Four sliding posts keep a trolley's lifting deck upright. Each runs in two bushes, and this part holds the bushes in a fixed plate.

- Post: 30 mm, vertical. Its lower end is 174 mm below the plate's top face with the deck down and 114 mm below it after the 60 mm stroke. It must never leave the lower bush.
- Bushes: bronze, 30 × 34 × 30 mm, pressed in, as far apart as possible.
- Plate: 15 mm thick, with a 44 mm bore and four M6 threads on a 58 mm circle, at 45° to the plate's edges.
- The lowered deck frame stops 10 mm above the plate.
- Side moment from the post: 123 N·m.
- 1,200 a year; indoors.

The wider the bushes are spaced, the less they press, so the seat becomes a long sleeve hanging below the plate. It reaches 104 mm down, which leaves 10 mm of post beneath it at full lift. With a 6 mm flange on top it is 110 mm long. Bushes set 1 mm inside each end are 78 mm apart between centres and press with 123 / 0.078 = 1.6 kN.

The wall is 5 mm, between the 34 mm bore and the 43.94 mm spigot. At the plate's underside the lower bush acts on a 73 mm lever: 115 N·m over 5,340 mm³ gives 22 MPa, so 6061-T6 is ample and quick to turn. Spigot, shoulder and bore come from one chucking, which keeps the post square to the plate.

The 76 mm flange has four countersunk holes. Flush heads keep the 4 mm under the deck frame free. Chamfers at both mouths lead the bushes in.

CAD program (FreeCAD, mm):

```python
"""Guide seat."""

import math
import FreeCAD as App
import Part
from FreeCAD import Vector


def ring(d, count, start=0):
    """Points evenly spaced on a pitch circle."""
    turns = [math.radians(start + 360 * k / count) for k in range(count)]
    return [(d / 2 * math.cos(a), d / 2 * math.sin(a)) for a in turns]


CLEAR = {3: 3.4, 4: 4.5, 5: 5.5, 6: 6.6, 8: 9, 16: 17.5}
SINK = {4: 9.2, 5: 11.4, 6: 13.6, 8: 18.1, 16: 33.8}
LEAD_IN = 0.5
SEAT_D, SEAT_L, SEAT_BORE, SEAT_FLANGE_D, SEAT_FLANGE_T, SEAT_PLAY = 44, 104, 34, 76, 6, 0.06
SEAT_HOLES = ring(58, 4, 45)


def turned(profile):
    """The solid of a profile (radius, height) about z."""
    points = [Vector(r, 0, z) for r, z in profile]
    face = Part.Face(Part.makePolygon(points + points[:1]))
    return face.revolve(Vector(0, 0, 0), Vector(0, 0, 1), 360)


seat_r = (SEAT_D - SEAT_PLAY) / 2
bore_r = SEAT_BORE / 2
piece = turned([
    (bore_r, -SEAT_L + LEAD_IN),
    (bore_r, SEAT_FLANGE_T - LEAD_IN),
    (bore_r + LEAD_IN, SEAT_FLANGE_T),
    (SEAT_FLANGE_D / 2, SEAT_FLANGE_T),
    (SEAT_FLANGE_D / 2, 0),
    (seat_r, 0),
    (seat_r, -SEAT_L + LEAD_IN),
    (seat_r - LEAD_IN, -SEAT_L),
    (bore_r + LEAD_IN, -SEAT_L),
])

# 90 degree countersunk screw holes in the flange
hole_r, sink_r = CLEAR[6] / 2, SINK[6] / 2
screw_hole = turned([
    (0, 0),
    (0, SEAT_FLANGE_T),
    (sink_r, SEAT_FLANGE_T),
    (hole_r, SEAT_FLANGE_T - (sink_r - hole_r)),
    (hole_r, 0),
])
for x, y in SEAT_HOLES:
    piece = piece.cut(screw_hole.translated(Vector(x, y, 0)))

result = piece
Part.show(result)
```
